Flat carton blanks stand in a rack between a front and a rear row of uprights, and lean on them. Each upright stands on a 40 mm square bearer whose top is 930 mm above the floor, and carries a 30 mm square rail whose underside is at 1,410 mm. The uprights are 270 mm apart along the bearer. A flat sheet closes the rear row from behind, and a lower rail butts against the last upright of each row, 1,160 mm above the floor. A leaning stack or a careless pull can push one sideways with 100 N at its top. The rack is wiped down with the rest of the machine, and the yearly need is 1,440.

If the rail gives no help, 100 N at the top bends the foot with 100 N x 480 mm = 48 N m. Square tube of 30 x 30 x 2 mm has a section modulus of about 1,815 mm³ with its rounded corners, so it sees 26 MPa. It could be lighter, but a 2 mm wall welds without burning through.

The 30 mm section leaves 5 mm of the bearer's width on each side for a weld all round: 1 mm of flat, then the rounded corner, which is room enough for a 2 mm fillet. Its faces lie flush with the rail above, but the rail's corners are rounded by 4 mm and leave a groove over the post's front and rear walls. The weld there must fill the groove and be ground flush. That gives the blanks a smooth surface without edges to catch on.

Sawn square to 480 mm, the post fills the height between bearer and rail exactly. Both ends are closed by their neighbours and the welds, so no caps are needed. 304 takes the wiping without paint, which blanks would rub off.

CAD program (build123d, mm):

```python
"""Rack post. It stands on z = 0, the bearer's top, 930 mm above the floor."""

from build123d import *

TUBE_R = 4  # corner radius of box tube
TUBE_WALL = 2.5
LIGHT_WALL = 2
BRACE = 40
RACK_ARM_Z = 870
RACK_Z = RACK_ARM_Z + 1.5 * BRACE
RACK_TUBE = 30
RACK_TOP = 1440
CUT = Mode.SUBTRACT
ACROSS = {"X": Plane.YZ, "Y": Plane.ZX, "Z": Plane.XY}


def tube(axis, length, w, h=None, wall=TUBE_WALL):
    """Box tube from the origin along the axis; w lies along the next axis."""
    with BuildSketch(ACROSS[axis]) as section:
        RectangleRounded(w, h or w, TUBE_R)
        RectangleRounded(w - 2 * wall, (h or w) - 2 * wall, TUBE_R - wall, mode=CUT)
    extrude(section.sketch, length)


axis = "Z"
length = RACK_TOP - RACK_TUBE - RACK_Z
size = RACK_TUBE

with BuildPart() as bar:
    tube(axis, length, size, wall=LIGHT_WALL)

result = bar.part
```
